Please design the body of a driven wheel for a robotic lawn mower of 8.1 kg. Depths count inward from the tread's outer face.

The steel shaft is 12 mm across. Two flats, 10 mm apart, run from a shoulder 31.5 deep to its end, 8 deep, where an M6 screw holds an 18 mm washer. The motor mount begins 37.5 deep.

A soft tread, 31 mm wide and 193.4 mm across between its lugs, is moulded round the body afterwards and must not creep. A 180 mm cover lies inside the rim. It has six evenly spaced hooks, 10 mm wide, that catch 11.1 deep at 90 to 91 mm radius. The underside of its C-shaped recess lies 6.2 deep, out to 60 mm radius.

Loads: 79 N at 102.5 mm radius, 3 N m steady, 6 N m at peak. Wet grass, sun and hosing. We need 40,000 a year.

The wheel must pass 6 N m from two small flats to a soft tread, and stay stiff when wet. Glass-filled PP does that without taking up water, and injection moulding forms ribs, bore and hook windows in one shot.

The bore grips the flats over 23.5 mm. At 6 N m the pressure at their edges is about 35 MPa (6,000 N mm / 171 mm³), which this material bears briefly.

A 3 mm web lies level with the shaft's end, so that the washer seats on it. Twelve ribs behind it, 2.2 mm thick at the root, tie hub, a middle ring and the rim together. Their corners are rounded by 1.2 mm.

The rim has a bead 1 mm high and six notches. The tread fills them and so cannot slide off or creep round. Six windows through the web have flat seats for the cover's hooks, and a low ring at 54 to 56 mm radius supports the cover's recess. The hub ends 36 deep, 1.5 mm short of the motor mount.

The part in CadQuery (millimetres):

```python
"""Wheel. z runs outward from the tread's outer face, so a depth is a negative z.

TREAD_X and MOUNT_X count from the mower's middle; MOUNT_X is the motor mount's inner face, from which SHAFT_SHOULDER counts outward.
"""

import math
import cadquery as cq

TREAD_X = 177.5  # outer face of a drive wheel
RIM_R = 93.2
TREAD_W = 31
CAP_R = 90
CAP_WALL = 2.2
POCKET_Z = -4
WEB_Z, HUB_END, HOOKS, HOOK_W, RIM_BEAD = -8, -36, 6, 10, 1
MOUNT_X = 124
SHAFT_D = 12
SHAFT_FLATS = 10
SHAFT_SHOULDER = 22
CORNER_R, ROOT_R = 1.2, 0.8  # inside corners behind the web, and on its front


def tan(degrees):
    return math.tan(math.radians(degrees))


def rib(r0, r1, z0, z1, thick=2.0, lean=0.6):
    """A rib along x from r0 to r1, so thick at its root z0."""
    less = 2 * abs(z1 - z0) * tan(lean)
    return (
        cq.Workplane("XY", origin=((r0 + r1) / 2, 0, z0))
        .rect(r1 - r0, thick)
        .workplane(offset=z1 - z0)
        .rect(r1 - r0 - less, thick - less)
        .loft(ruled=True)
    )


def block(r0, r1, z0, z1, thick):
    """A straight block along x from r0 to r1."""
    return cq.Workplane("XY", origin=((r0 + r1) / 2, 0, (z0 + z1) / 2)).box(r1 - r0, thick, abs(z1 - z0))


def turned(*profile):
    """A round body from its half section (r, z)."""
    return cq.Workplane("XZ").polyline(profile).close().revolve(360, (0, 0, 0), (0, 1, 0))


def round_about(shape, count, start=0.0):
    return (
        cq.Workplane("XY")
        .polarArray(0, start, 360, count)
        .eachpoint(lambda loc: shape.val().moved(loc))
    )


web, end = WEB_Z - 3, -TREAD_W
wheel = turned(
    (0, WEB_Z), (CAP_R + 0.4, WEB_Z), (CAP_R + 0.6, -2), (RIM_R, -2), (RIM_R + 0.1, WEB_Z - 0.3), (RIM_R + RIM_BEAD, web + 1.5), (RIM_R + 0.2, web + 0.3),
    (RIM_R, end + 0.6), (RIM_R - 0.5, end), (CAP_R + 1.5, end), (CAP_R + 1.2, web), (9.8, web), (9.5, HUB_END), (0, HUB_END))

less = (web - end - 4) * tan(0.6)
ring = turned((122 / 2, web), (122 / 2 - less, end + 4), (117.8 / 2, end + 4), (117.8 / 2 - less, web))
front_ring = (
    cq.Workplane("XY", origin=(0, 0, WEB_Z))
    .circle(112 / 2)
    .circle(108 / 2)
    .extrude(POCKET_Z - CAP_WALL - 0.05 - WEB_Z)
)
spokes = round_about(rib(9, CAP_R + 2, web + 1, end + 5, 2.2), 12, 15)
wheel = wheel.union(ring).union(front_ring).union(spokes)

middle = (web + end + 5) / 2  # of the corners in which the spokes meet hub, ring and rim
wheel = (
    wheel.edges()
    .filter(lambda e: abs(e.Center().z - web) < 0.01 or abs(e.Center().z - middle) < 0.1)
    .fillet(CORNER_R)
)
wheel = wheel.edges().filter(lambda e: abs(e.Center().z - WEB_Z) < 0.01).fillet(ROOT_R)

# the shaft's two flats
shaft = (
    cq.Workplane("XY", origin=(0, 0, WEB_Z))
    .placeSketch(cq.Sketch().circle(SHAFT_D / 2 + 0.05).rect(SHAFT_FLATS + 0.1, 20, mode="i"))
    .extrude(HUB_END - WEB_Z)
)
shoulder = MOUNT_X + SHAFT_SHOULDER - TREAD_X
wheel = wheel.cut(shaft).cut(
    turned((0, shoulder), (6.1, shoulder), (6.15, HUB_END + 0.6), (6.8, HUB_END), (0, HUB_END)))

windows = block(CAP_R - 4, CAP_R + 5, web - 2, WEB_Z + 1, HOOK_W + 1).intersect(turned(  # each with a flat seat for the barb of a hook
    (0, web - 2), (CAP_R + 1.2, web - 2), (CAP_R + 1.15, web), (CAP_R + 0.39, web), (CAP_R + 0.39, WEB_Z + 1), (0, WEB_Z + 1)))
notches = block(CAP_R - 1, RIM_R + 1, -1, -5.1, 8.2)
wheel = wheel.cut(round_about(windows, HOOKS)).cut(round_about(notches, HOOKS, 180 / HOOKS))

result = wheel
```
